A laser scanner of 0.17 kg must stand level in the nose of a small indoor robot, and come out quickly, because the battery leaves by the same way. Design what holds it.

From the floor midway between the drive wheels, x forward, z up, in mm: the scanner's flat back lies at x = 175 and has two M4 threads at y = ±20, z = 128. Its centre of mass is 30 mm further forward. A plastic funnel round its beam has its back in the same plane, with two bosses for 2.9 mm tapping screws at y = ±36, z = 160. The funnel weighs about 0.11 kg, and its centre of mass lies 18 mm ahead of that plane. The frame below is flat at z = 85 and offers two M4 threads at (153, ±32), reached from above.

Free room is x = 135 to 175, y = ±50, up to z = 175. Expect shocks of 2.5 g. We build 3,000 a year.

Both neighbours end in one upright plane and the frame is flat, so an angle with one bend joins them. It is laser cut from 2 mm galvanised DX51D, which needs no coating afterwards inside the covers.

The load is small: at 2.5 g the scanner's 0.17 kg is 4.2 N on 30 mm of lever, and the funnel's 0.11 kg is 2.7 N on 18 mm, together 0.17 N m. On a section 90 mm wide and 2 mm thick that is about 3 MPa. A shock fore and aft acts at the height of the screws, 43 and 75 mm above the frame, and makes 0.38 N m or about 6 MPa, still little for this steel. Width matters more for keeping the beam level, and the wall turns by only about 0.05° under the downward load and 0.08° under the one fore and aft.

The foot runs back from the wall, so its two screws stay clear of the scanner and can be reached from above. The wall rises to z = 169, 9 mm above the funnel's screws. Scanner and funnel are screwed on from behind, and the set comes out forward after two screws. Holes of 4.5 mm for M4 leave some room to align it. The free corners are rounded to 4 mm.

The part in OpenSCAD (millimetres):

```openscad
// Scanner bracket.

$fn = 96;
eps = 0.01;

SIDES = [1, -1];  // left, right
CLEAR_4 = 4.5;  // clearance holes
SLOT_Z = 160;
SHELF_Z = 85;
BRACKET_T = 2;
SCANNER_WALL_X = 175;
SCANNER_FOOT = [for (y = [32, -32]) [153, y]];
SCANNER_SCREWS = [for (y = [20, -20]) [y, 128]];
LINER_SCREW_Y = 36;

WIDTH = 90;
SHELF_L = 32;
WALL_H = SLOT_Z + 9 - SHELF_Z;
CORNER_R = 4;

t = BRACKET_T;
x = SCANNER_WALL_X;

function arc(centre, r, from, to, steps = 24) =
    [for (i = [0 : steps])
        let (a = from + (to - from) * i / steps)
        centre + r * [cos(a), sin(a)]];

// The section of the bent sheet, in x and z.
module section() {
    bend = [x - 2 * t, SHELF_Z + 2 * t];
    polygon(concat(
        [[x - SHELF_L, SHELF_Z]],
        arc(bend, 2 * t, -90, 0),
        [[x, SHELF_Z + WALL_H], [x - t, SHELF_Z + WALL_H]],
        arc(bend, t, 0, -90),
        [[x - SHELF_L, SHELF_Z + t]]
    ));
}

// A leg of the sheet seen flat, from the bend to its rounded end.
module leg(length) {
    hull() {
        translate([-WIDTH / 2, -eps])
            square([WIDTH, 1]);
        for (side = SIDES)
            translate([side * (WIDTH / 2 - CORNER_R), length - CORNER_R])
                circle(CORNER_R);
    }
}

// A hole up through the shelf.
module shelf_hole(p, diameter) {
    translate([p[0], p[1], SHELF_Z - eps])
        cylinder(d = diameter, h = t + 2 * eps);
}

// A hole back through the wall, at p in y and z.
module wall_hole(p, diameter) {
    translate([x + eps, p[0], p[1]])
        rotate([0, -90, 0])
            cylinder(d = diameter, h = t + 2 * eps);
}

difference() {
    intersection() {
        rotate([90, 0, 0])
            linear_extrude(WIDTH + 2, center = true)
                section();
        // shelf corners
        translate([x, 0, SHELF_Z - 1])
            rotate([0, 0, 90])
                linear_extrude(WALL_H + 2)
                    leg(SHELF_L);
        // wall corners
        translate([x - SHELF_L - 1, 0, SHELF_Z])
            rotate([90, 0, 90])
                linear_extrude(SHELF_L + 2)
                    leg(WALL_H);
    }
    for (p = SCANNER_FOOT)
        shelf_hole(p, CLEAR_4);
    for (p = SCANNER_SCREWS)
        wall_hole(p, CLEAR_4);
    for (side = SIDES)
        wall_hole([side * LINER_SCREW_Y, SLOT_Z], 3.2);
}
```
